- Keeps dust and floor washing water out of a robot's hollow base, between the casting's underside and a thin cover.
- Cover: round steel sheet, 624 mm across and 2 mm thick, in a milled recess of 628 mm.
- Opening in the casting: about 557 mm.
- Twelve M6 screws on R298, evenly spaced. Round each sits a steel ring, 10 mm outside and 2 mm thick, which sets the gap between cover and casting.
- The cover goes on from below, so loose rings would fall out.
- No load but the squeeze; 0 to 40 °C.
- 150 a year.

A 2 mm cover is held only every 154 mm, so it can't press a hard gasket evenly. Soft EPDM foam fills the gap with little force; it must be closed-cell, since open cells would let the water through. The ring is 3 mm thick; the steel rings stop the cover at 2 mm, so the foam is squeezed by a third whatever the screws' torque.

The outside matches the cover at 624 mm. A bore of 568 mm keeps the foam clear of the opening's edge and centres the 28 mm band on the screws, with 9.2 mm of foam on either side of each hole.

The twelve holes are 9.6 mm, 0.4 under the steel rings, so the gasket grips the rings while it is offered up from below. It is a flat outline, and laser cutting needs no tool for 150 a year.

CAD program (OpenSCAD, mm):

```openscad
// Floor gasket.

$fn = 360;

FLOOR_PLATE = [624, 2];
FLOOR_BOLTS = [298, 12, 6];
// bore and thickness of the foam ring, which is squeezed by a third and keeps its spacers captive
FLOOR_GASKET = [568, 3];
FLOOR_SPACER = [6.4, 10, 2];
GROMMET_GRIP = 0.4;

// A bolt circle [radius, count, ...]; it straddles the x axis.
module ring_of(bolts) {
    for (k = [0 : bolts[1] - 1])
        rotate(180 / bolts[1] + 360 * k / bolts[1])
            translate([bolts[0], 0])
                children();
}

module floor_gasket_blank() {
    difference() {
        circle(d = FLOOR_PLATE[0]);
        circle(d = FLOOR_GASKET[0]);
        ring_of(FLOOR_BOLTS)
            circle(d = FLOOR_SPACER[1] - GROMMET_GRIP, $fn = 96);
    }
}

linear_extrude(FLOOR_GASKET[1])
    floor_gasket_blank();
```
